The sensor bumper of our camera dolly needs a soft edge, because it meets legs, door frames and scenery. Seen from above, the bumper's front is straight for 350 mm and then sweeps back at each end in an arc of 182 mm radius, through 46.5 degrees. The tips are 614 mm apart. The rim is 28 mm high: a 3 mm aluminium lid on a 25 mm plastic tray. The lid is screwed on, and the two come apart to reach the sensors inside.

Allow for knocks of 300 N anywhere along the front. The dolly has to pass a 750 mm doorway with the edge on. A worn edge should be replaceable without changing the bumper. Floors are dry. Please plan for 100 a year.

The edge has to give before the bumper does, and it wears, so it is a separate foam strip glued to the tray. It stands 18 mm out from the rim along the whole front and both arcs, so the swept tips are as well covered as the front. That brings the width to 640 mm, which leaves 55 mm at each side in the doorway.

It is 20 mm high. Set flush with the lid's top, it covers the lid's hard 3 mm edge and 17 mm of the tray. Only those 17 mm get glue. The lid's edge stays dry, or the foam would tear when the bumper is opened.

I cut it flat from 20 mm foam sheet, already in the bumper's curve. A straight strip bent round the tips would keep pulling at the glue there. The cut goes straight through the sheet, so there is no further machining, and the strip is the same either way up. How much of a 300 N knock the foam takes up remains to be tested.

CAD program (FreeCAD, mm):

```python
"""Bumper edging."""

import math
import FreeCAD as App
import Part
from FreeCAD import Vector

BUMPER_FRONT = 206
EDGING_W = 18
EDGING_T = 20
SWEEP_Y, SWEEP_R, SWEEP_ANGLE = 175, 182, 46.5  # the swept tips


def other_side(points):
    return [Vector(p.x, -p.y, p.z) for p in reversed(points)]


def swept(grow):
    """Half of the bumper's front line, grown outward: the start and middle of its arc, and its tip."""
    r, angle = SWEEP_R + grow, math.radians(SWEEP_ANGLE)
    return [Vector(BUMPER_FRONT - SWEEP_R + r * math.cos(a), SWEEP_Y + r * math.sin(a), 0) for a in (0, angle / 2, angle)]


def front_line(points):
    """The edges of a whole front line: arc, straight, arc."""
    return [
        Part.Arc(*points[:3]).toShape(),
        Part.LineSegment(points[2], points[3]).toShape(),
        Part.Arc(*points[3:]).toShape(),
    ]


outer, inner = swept(EDGING_W), swept(0)
outer = other_side(outer) + outer
inner = (other_side(inner) + inner)[::-1]

edges = front_line(outer)
edges.append(Part.LineSegment(outer[-1], inner[0]).toShape())
edges += front_line(inner)
edges.append(Part.LineSegment(inner[-1], outer[0]).toShape())

result = Part.Face(Part.Wire(edges)).extrude(Vector(0, 0, EDGING_T))
Part.show(result)
```
